A right-hand mecanum wheel, 60 mm across, holds eight free rollers between two of these, one on each face. Distances are from the wheel's middle.

- Roller axles pass 23.5 mm from the wheel's axis, every 45 degrees, tilted 45 degrees. Seen from outside, the outer end of each leans anticlockwise.
- Each axle is 1.6 mm thick. It needs a seat square to it, 15.3 mm along it from the roller's middle, and clamps there with 310 N on a ring of 2.8 mm².
- Hub: shoulder at 15.2 mm, 28.5 mm across, with a 15.9 mm spigot. On a 23 mm circle there is a hollow 3.5 mm pin at 0 degrees, in line with a roller, with an M2.5 screw through it, and two more M2.5 screws at 120 and 240.
- Nothing but the rollers may touch the floor, even when the wheel leans slightly.
- Wheel load 41 N, or 82 N when the base rocks; stall torque 0.59 N m.
- The same piece must fit both faces. 8,000 a year.

Eight identical seats at a compound angle, 8,000 times a year, suit a stamping: pierce a star, emboss its middle, bend eight tabs. I use 1.5 mm aluminium 5052, which takes the bends at a 1.5 mm inside radius.

Each tab bends 45 degrees inward, which makes it square to its axle. The clamped sleeve then bears on its whole ring: 310 / 2.8 = 110 MPa, below the sheet's yield of about 190. The eye has a 2.4 mm radius round a 1.7 mm hole. That keeps the tab 1.4 mm inside the wheel's circle.

The middle is embossed 1.2 mm outward, which stiffens it and brings it onto the hub's shoulder. A 16 mm hole fits the spigot. One 3.5 mm hole takes the pin and two of 2.7 mm take screws, so the plate goes on one way only. Turned over about the pin's radius, the same plate fits the other face with its tabs in line.

The arms are to be tested at 82 N.

The part in CadQuery (millimetres):

```python
"""Side plate RH. The inner face is z = 0. The emboss rises outward, and the eight tabs bend in, square to the axles."""

from math import asin, atan2, cos, degrees, hypot, radians, sin, sqrt, tan
import cadquery as cq


def polar(r, angle, about=(0, 0)):
    return about[0] + r * cos(radians(angle)), about[1] + r * sin(radians(angle))


def bearing(a, b):
    return degrees(atan2(b[1] - a[1], b[0] - a[0]))


WHEEL_D = 60
WHEEL_W = 31
ROLLERS, ROLLER_ANGLE, ROLLER_D = 8, 45, 13
AXLE_R = (WHEEL_D - ROLLER_D) / 2
TAB_REACH = 15.3  # the roller's middle to each tab
AXLE_HOLE = 1.7
PLATE_T, PLATE_BEND_R, PLATE_HOLE = 1.5, 1.5, 16
EMBOSS_D, EMBOSS_H = 29.5, 1.2
TAB_R, TAB_INNER = 2.4, 18.7  # tabs and nuts stay 1.4 inside the wheel's circle, 1.1 at the camber of the full payload
NOTCH_W, NOTCH_Y, NOTCH_R, ARM_ANGLE, ARM_R = 2, 4.5, 0.9, 50, 5
PLATE_IN = WHEEL_W / 2 - PLATE_T  # the wheel's middle to a plate's inner face
BEND_SETBACK = PLATE_BEND_R * tan(radians(ROLLER_ANGLE / 2))
BEND_Y = TAB_REACH * sqrt(2) - PLATE_IN - BEND_SETBACK
TAB_HOLE_V = PLATE_IN * sqrt(2) - TAB_REACH - BEND_SETBACK  # the end of the bend to the axle
TAB_OUTER = AXLE_R + TAB_R
TAB_SLANT = bearing((TAB_INNER, 0), (AXLE_R, TAB_HOLE_V)) + degrees(asin(TAB_R / hypot(AXLE_R - TAB_INNER, TAB_HOLE_V)))
HUB_PCD = 23
HUB_SCREWS = 3
M25_CLEAR = 2.7
DOWEL_D = 3.5
HUB_SCREWS_AT = [polar(HUB_PCD / 2, k * 360 / HUB_SCREWS) for k in range(HUB_SCREWS)]
DOWEL_AT = HUB_SCREWS_AT[0]


def arm_corners():
    """Where an arm's long edge starts, in the notch before it, and where it meets the outer edge."""
    notch = (TAB_INNER - NOTCH_W, NOTCH_Y)
    start = polar(hypot(*notch), bearing((0, 0), notch) - 360 / ROLLERS)
    return start, (TAB_OUTER, start[1] + (TAB_OUTER - start[0]) * tan(radians(ARM_ANGLE)))


def turned(point, angle):
    return polar(hypot(*point), bearing((0, 0), point) + angle)


start, shoulder = arm_corners()
arm = [start, shoulder, (TAB_OUTER, BEND_Y), (TAB_INNER, BEND_Y), (TAB_INNER, NOTCH_Y)]
angles = [k * 360 / ROLLERS for k in range(ROLLERS)]

bend = (
    cq.Workplane("XZ", origin=(0, BEND_Y, 0))
    .moveTo(TAB_INNER, 0)
    .rect(TAB_OUTER - TAB_INNER, PLATE_T, centered=False)
    .revolve(ROLLER_ANGLE, (0, -PLATE_BEND_R), (-1, -PLATE_BEND_R))
)
y, z = polar(PLATE_BEND_R, 90 - ROLLER_ANGLE, (BEND_Y, -PLATE_BEND_R))
eye = (AXLE_R, TAB_HOLE_V)
slant_end = polar(TAB_R, TAB_SLANT + 90, eye)
tab = bend.union(
    cq.Workplane(cq.Plane((0, y, z), (1, 0, 0), (0, *polar(1, 90 - ROLLER_ANGLE))))
    .moveTo(*slant_end)
    .lineTo(TAB_INNER, 0)
    .lineTo(TAB_OUTER, 0)
    .lineTo(TAB_OUTER, TAB_HOLE_V)
    .threePointArc(polar(TAB_R, 90, eye), slant_end)
    .close()
    .moveTo(*eye)
    .circle(AXLE_HOLE / 2)
    .extrude(PLATE_T)
)

plate = cq.Workplane("XY").polyline([turned(p, a) for a in angles for p in arm]).close().extrude(PLATE_T)
for corner, r in ((shoulder, ARM_R), (start, NOTCH_R), (arm[-1], NOTCH_R)):
    # each kind of corner has its own distance from the middle
    plate = (
        plate.edges("|Z")
        .filter(lambda e: abs(hypot(e.Center().x, e.Center().y) - hypot(*corner)) < 0.01)
        .fillet(r)
    )
for a in angles:
    plate = plate.union(tab.rotate((0, 0, 0), (0, 0, 1), a))

emboss = cq.Workplane(obj=cq.Solid.makeCone(EMBOSS_D / 2 + EMBOSS_H, EMBOSS_D / 2, EMBOSS_H))
plate = (
    plate.union(emboss.translate((0, 0, PLATE_T)))
    .cut(emboss)
    .faces(">Z")
    .workplane(origin=(0, 0, 0))
    .hole(PLATE_HOLE)
    .pushPoints([DOWEL_AT])
    .hole(DOWEL_D)
    .pushPoints(HUB_SCREWS_AT[1:])
    .hole(M25_CLEAR)
)

result = plate
```
